Operators open a cabinet with a 5 mm double-bit key to DIN 43668. Design the piece that the key turns and that drives the lock's cam. Measure along its axis from the seat in the lock housing.

In front of the seat is a recess 10 mm deep, 13.4 mm in diameter at the seat and wider outward; nothing may stand out of it. Behind the seat, a counterbore 11.5 mm in diameter and 2 deep holds a 9 x 1.5 O-ring. Next comes the bearing bore, 9.2 mm at its front and narrowing by 0.8 degrees a side, which ends 16.1 mm behind the seat. A wave washer follows, then the cam: 3 mm thick, front face at 16.7 mm, with a 6.4 mm square hole. An M4 x 8 flange screw holds the cam from behind.

The key brings up to 3 N m through a quarter turn. Dust and splashes reach the front. We use 6,000 a year.

Key socket, shaft and square in one small piece suit zinc die casting: at 6,000 a year the die forms everything except the M4 thread, whose cored hole is drilled out and tapped. Chrome plating protects the exposed end.

The head is 13 mm in diameter and 9 high, so it rests on the seat and stays 1 mm below the recess's rim. In it is a socket 7 mm deep with a 5 mm centre pin for the key's tube, and one 3 mm slot across both walls for its bits.

The shaft starts at 9 mm and tapers by 0.8 degrees. The die needs that draft, and because the bore narrows equally, the play stays near 0.13 mm a side along its length. At the O-ring, 1.24 mm remain for a 1.5 mm section, so the ring seals.

The shaft ends in a shoulder at 16.7 mm, where the cam sits. The 6.3 mm square behind it is only 2.8 long for a 3 mm cam, so the screw clamps the cam and not the square. With sharp corners the square would measure 8.9 mm across them. It would neither pass the bore's 8.8 mm end nor leave the die, which must release it past the shaft's 8.53 mm end. So the four corners are rounded to a radius of 0.6 mm, which brings them to 8.4 mm across. The thread is 10 mm deep.

The part in CadQuery (millimetres):

```python
"""Lock insert."""

import cadquery as cq

SHEET = 1.2  # thickness of the cabinet's sheet
FACE_Y = 21.5
LOCK_D = 19
SPINDLE = 9
DRIVE = 6.3
DRIVE_R = 0.6  # keeps the square's corners within the shaft's end, so that the die releases them
LOCK_SEAT = 6
CAM_T = 3
CAM_Z = FACE_Y + SHEET
INSERT_END, INSERT_TAP = LOCK_SEAT - CAM_Z - CAM_T + 0.2, 10


def make_insert_casting():
    # origin on the housing's seat
    head = cq.Workplane("XY").circle(6.5).extrude(9, taper=1)
    spindle = (
        cq.Workplane("XY")
        .workplane(invert=True)
        .circle(SPINDLE / 2)
        .extrude(CAM_Z - LOCK_SEAT, taper=0.8)
    )
    # takes the tube and bits of a DIN 43668 5 mm double-bit key
    tube = cq.Workplane(obj=cq.Solid.makeCone(4.6, 4.85, 7, pnt=cq.Vector(0, 0, 2)))
    bits = (
        cq.Workplane(cq.Plane(origin=(0, 0, 9), xDir=(1, 1, 0), normal=(0, 0, -1)))
        .rect(LOCK_D, 3)
        .extrude(7, taper=2)
    )
    pin = cq.Workplane("XY", origin=(0, 0, 2)).circle(5 / 2).extrude(7, taper=1.5)
    drive = (
        cq.Workplane("XY", origin=(0, 0, INSERT_END))
        .rect(DRIVE, DRIVE)
        .extrude(CAM_T - 0.2)
        .edges("|Z")
        .fillet(DRIVE_R)
    )
    bore = cq.Workplane(
        obj=cq.Solid.makeCone(1.55, 1.3, -INSERT_END, pnt=cq.Vector(0, 0, INSERT_END))
    )
    return head.union(spindle).cut(tube).cut(bits).union(pin).union(drive).cut(bore)


end = cq.Workplane("XY", origin=(0, 0, INSERT_END))

result = (
    make_insert_casting()
    .cut(end.circle(4 / 2).extrude(INSERT_TAP))
    .cut(end.circle(3.3 / 2).extrude(INSERT_TAP + 3))
)
```
